Seven of these bond each power module's steel case to the switch chassis, so 140,000 are needed a year.

The case sheet is 0.8 thick. At each place it has a bridge 7 wide between two slots, each 2 wide and 10 long. Take the middle of the bridge's outer face as datum. The chassis wall lies 0.6 above it when the module is home, and slides across the contact as the module goes in or out. Each contact should press with about 2 N. It must go on from outside without a tool, stay on when the module is out, and recover after repeated swaps. Beneath the bridge there is room for a thin layer only. The air is dry, up to 45 °C.

The contact is an arch over the bridge with its ends hooked underneath. It clips on by hand: one hook goes in first, then the other snaps over.

I use hard stainless 301 strip, 0.05 thick and 9 wide, which leaves 0.5 at each end of the 10 long slots. The arch rises about 1.6, so the chassis presses it down by 1. Its flanks slope at 40° and meet in a crown of 5 radius, which rides over the chassis edge. Fully flattening the crown would stress it by 190,000 × 0.025 / 5 = 950 MPa. The working stroke stops short of that; lasting set is still to be tested.

As the arch flattens, its ends spread. The hooks reach 1.7 under the bridge, and an estimated 1.1 of slip still leaves 0.6. A 0.3 slit makes two leaves that follow an uneven wall separately. Blanking and forming on a multi-slide suits the quantity.

The model, in FreeCAD:

```python
"""EMI spring. An arch along x that hooks under both edges of a bridge, whose outside is z = 0."""

import math
import FreeCAD as App
import Part
from FreeCAD import Vector

T = 0.8
SPRING_T, SPRING_W, SPRING_SLIT = 0.05, 9, 0.3
BRIDGE = 7
SPRING_FLANK, SPRING_CROWN, SPRING_HOOK = 40, 5, 1.7  # degrees, radius, length; the stroke draws a hook back by 1.1

r, a = T / 2, math.radians(SPRING_FLANK)
knee = (BRIDGE / 2 + r * math.sin(a), r * math.cos(a) - r)
apex = knee[1] + knee[0] * math.tan(a)
crown_z = apex - SPRING_CROWN / math.cos(a)  # centre of the crown's arc
tip = BRIDGE / 2 - SPRING_HOOK


def point(x, z):
    return Vector(x, -SPRING_W / 2, z)


# the outer face from left to right, then the inner face back
profile = []
position = point(-tip, -T)
for s, t in ((1, SPRING_T), (-1, 0)):
    hook_r, crown_r = r + t, SPRING_CROWN + t
    knee_x, knee_z = BRIDGE / 2 + hook_r * math.sin(a), hook_r * math.cos(a) - r
    shoulder_x, shoulder_z = crown_r * math.sin(a), crown_z + crown_r * math.cos(a)
    # one point ends a line, two are the middle and end of an arc
    for points in (
        [point(-s * tip, -T - t)],
        [point(-s * BRIDGE / 2, -T - t)],
        [point(-s * (BRIDGE / 2 + hook_r), -r), point(-s * knee_x, knee_z)],
        [point(-s * shoulder_x, shoulder_z)],
        [point(0, crown_z + crown_r), point(s * shoulder_x, shoulder_z)],
        [point(s * knee_x, knee_z)],
        [point(s * (BRIDGE / 2 + hook_r), -r), point(s * BRIDGE / 2, -T - t)],
        [point(s * tip, -T - t)],
    ):
        curve = Part.Arc if len(points) == 2 else Part.LineSegment
        profile.append(curve(position, *points).toShape())
        position = points[-1]
spring = Part.Face(Part.Wire(profile)).extrude(Vector(0, SPRING_W, 0))

# parts the arch into two leaves
slit = Part.makeBox(BRIDGE - 0.2, SPRING_SLIT, apex, Vector(-(BRIDGE - 0.2) / 2, -SPRING_SLIT / 2, 0))

result = spring.cut(slit)
Part.show(result)
```
